- The part closes round a two-pole cable terminal and gives the cable's rubber boot something to grip: 29 mm wide × 31 mm high, corner radii 4 above and 1.5 below.
- It slides over the terminal's plastic shell, from the cable's side, up to a flange. At the flange the shell is 26.2 × 28.2 mm; it tapers by 0.5° a side and is 20.65 mm long.
- At the shell's end, 20.65 mm from the flange, a barb 6 mm wide stands 0.48 mm below the shell's underside.
- Two screw heads, 7 mm across, stand with their axes 23.35 mm from the flange. Their tops are 13.3 mm above the shell's middle. They must be free to rise about 0.7 mm, but not to fall out, and a driver must reach them.
- Outdoors, next to 57 V.
- 200,000 a year.

Boot and shell leave 1.5 mm for the wall, so a plain tube does the work, and its front edge does two more jobs.

The tube is 20.45 mm long. Its lower front edge snaps behind the barb, so it needs no latch of its own. Flange and barb stand 20.65 mm apart, and a tube that filled the whole gap would stay up on the barb if it were moulded slightly long, so its flange end stops 0.2 mm short. Pushed back to the flange, the front edge still reaches 0.6 mm over the screw heads. Its upper front edge lies over the rear of the screw heads, about 0.7 mm above them: a loosened screw can lift off its last thread but stays in place, and the driver still has the recess free.

It is moulded in PBT-GF30 V0, which is flame-retardant and stiff enough for the boot's grip. The core pulls along the tube with 0.5° of draft, the same as the shell's, so the play stays at about 0.1 mm a side over the whole length. The outside is 29 × 31 mm at the mouth and 0.4 mm larger at the flange, which the boot's rubber follows.

The part in CadQuery (millimetres):

```python
"""Output cover.

x runs towards the cable: the flange is at x = 3.35 (BACK), the front edge at x = 24.
The shell's middle is at z = 16.
"""

import cadquery as cq

FOAM_FITTED = 1.35
PLASTIC = 2
MOULD_DRAFT = 0.5
COVER = dict(width=29, height=31, z=16, above=4, below=1.5)
COVER_END = 24
COVER_WALL = 1.5
COVER_PLAY = 0.2  # between flange and barb, so that the front edge can snap in
BACK = FOAM_FITTED + PLASTIC


def section(inset, width, height, z, above, below):
    """An upright oblong about height z, with the radii of its corners above and below."""
    return (
        cq.Sketch()
        .push([(0, z)])
        .rect(width - 2 * inset, height - 2 * inset)
        .reset()
        .vertices(">Y")
        .fillet(max(above - inset, 0.8))
        .reset()
        .vertices("<Y")
        .fillet(max(below - inset, 0.8))
        .reset()
    )


end = cq.Workplane("YZ", origin=(COVER_END, 0, 0))
outside = end.placeSketch(section(0, **COVER)).extrude(
    BACK + COVER_PLAY - COVER_END, taper=-MOULD_DRAFT
)
inside = end.placeSketch(section(COVER_WALL, **COVER)).extrude(
    BACK + COVER_PLAY - COVER_END, taper=-MOULD_DRAFT
)

result = outside.cut(inside)
```
